Six M6 screws pull a worm wheel forward along its spindle, and through your part the wheel clamps the main bearing's inner ring. Take 60 kN in all. Datum is the bearing's rear face, counting backward. The inner ring reaches from 80 to 99 across; the outer ring begins at 99.5 and stands still. The spindle's seat, 80 h5, ends at 17.4. The wheel's flat front face, bored 60, belongs at 18.0, but each one must be corrected by hundredths at assembly to bring the wheel over its worm. The housing's bore round you is 110 as far back as 6, then opens to 130. It turns at 33 rpm. When the table lies on its back the bearing runs in grease, which should stay there, though old grease must escape. Upright, oil must get in. 160 a year.

This is a ring in pure compression with one extra job, keeping grease. I turn it from C45 tube. Its end faces are ground parallel, to the length measured on its own spindle and housing, nominally 18. That puts the correction into the simplest piece of the stack.

The body is 92 across, so it presses on the inner ring only and stays clear of the standing one. The bore of 80.1 slides over the seat. Between the 0.5 chamfers each face has about 1,340 mm², so 60 kN gives 45 MPa.

A collar 109 across turns in the 110 bore. Its gap of 0.5 all round holds the grease back, yet lets old grease out and oil in. The collar runs from 1 to 5 behind the bearing: clear of the outer ring, and still inside the narrow bore.

The part in OpenSCAD (millimetres):

```openscad
// Bearing spacer. Through it the wheel clamps the main bearing's inner ring. It is ground to fit, to bring the throat over the worm

$fn = 192;

EDGE = 0.5;
MAIN_BEARING = [80, 120, 16];
MAIN_Y = 9;
MAIN_END_Y = MAIN_Y + MAIN_BEARING[2];
SPACER_D = 92;
SPACER_PLAY = 0.1;
COLLAR_D = 109;
COLLAR_Y0 = 26;
COLLAR_Y1 = 30;
WORM_Y = 52;
WHEEL_W = 18;
WHEEL_Y = WORM_Y - WHEEL_W / 2;

// Half the section of the spacer, with both end faces chamfered.
module section() {
    bore_r = (MAIN_BEARING[0] + SPACER_PLAY) / 2;
    spacer_r = SPACER_D / 2;
    collar_r = COLLAR_D / 2;

    polygon([
        [bore_r + EDGE, MAIN_END_Y],
        [spacer_r - EDGE, MAIN_END_Y],
        [spacer_r, MAIN_END_Y + EDGE],
        [spacer_r, COLLAR_Y0],
        [collar_r, COLLAR_Y0],
        [collar_r, COLLAR_Y1],
        [spacer_r, COLLAR_Y1],
        [spacer_r, WHEEL_Y - EDGE],
        [spacer_r - EDGE, WHEEL_Y],
        [bore_r + EDGE, WHEEL_Y],
        [bore_r, WHEEL_Y - EDGE],
        [bore_r, MAIN_END_Y + EDGE]
    ]);
}

module spacer() {
    translate([0, 0, -MAIN_END_Y])
        rotate_extrude()
            section();
}

spacer();
```
